A compressor's housing has four corner posts, 80 a year in all. Each stands on a steel floor and carries a light sheet roof 930 mm above it. Two removable panels of 2 mm sheet lie flat on the outside of each corner. M6 screws hold them 151 mm from the corner's edge, at 120 and 780 mm above the floor, and the nearer panel edges begin up to 135 mm from the corner. The panels come off often for service, in wet and dusty air, and the machine shakes as it drives.

The screws lie 151 mm from the corner, so a slim tube would need added tabs. A folded angle reaches them by itself: 165 × 165 mm in 3 mm S235, 930 mm tall, cut by laser and bent once with a 6 mm inside radius. The legs end 14 mm past the screws and back each panel's edge by at least 30 mm. Their width also stiffens the corner against sway.

3 mm of sheet holds only three turns of an M6 thread, which frequent removal would soon strip. So each leg has two 8.7 mm holes for press-in nuts with a full thread. The holes are cut with the outline, in the same setting, which places them well on the flat blank. But each panel spans two posts, and bending and welding can shift the holes by more than the 0.3 mm that an M6 screw has all round in a panel's 6.6 mm hole. So a jig with the panels' hole spacing holds the posts by these holes while they are welded to floor and roof.

The part in OpenSCAD (millimetres):

```openscad
// Housing post.

$fn = 96;

SKIN_T = 2;
PANEL_T = 3;
CLINCH_D = 8.7;
SKID_Z = 1350;
HOUSING_Z = [SKID_Z + 105, 2385];
POST_LEG = 165;

HOUSING_H = HOUSING_Z[1] - HOUSING_Z[0];
PANEL_SCREW_Z = [120, HOUSING_H - 150];
POST_BOLT_LENGTH = 12;

// Points around a center, from one angle to another
function arc(center, r, from, to) =
    let (steps = $fn / 4)
    [for (i = [0 : steps])
        let (a = from + (to - from) * i / steps)
        center + r * [cos(a), sin(a)]];

// The section of an angle with its outer corner at the origin. The inside radius is 2 t.
module folded(leg, t) {
    inside = 2 * t;
    outside = inside + t;
    center = [-outside, -outside];
    polygon(concat(
        [[0, -leg]],
        arc(center, outside, 0, 90),
        [[-leg, 0], [-leg, -t]],
        arc(center, inside, 90, 0),
        [[-t, -leg]]
    ));
}

module clinch() {
    for (z = PANEL_SCREW_Z) {
        translate([SKIN_T, 14 - POST_LEG, z])
            rotate([0, -90, 0])
                cylinder(d = CLINCH_D, h = POST_BOLT_LENGTH);
        translate([14 - POST_LEG, SKIN_T, z])
            rotate([90, 0, 0])
                cylinder(d = CLINCH_D, h = POST_BOLT_LENGTH);
    }
}

// Corner of the compressor's blue frame
module housing_post() {
    difference() {
        linear_extrude(HOUSING_H) folded(POST_LEG, PANEL_T);
        clinch();
    }
}

housing_post();
```
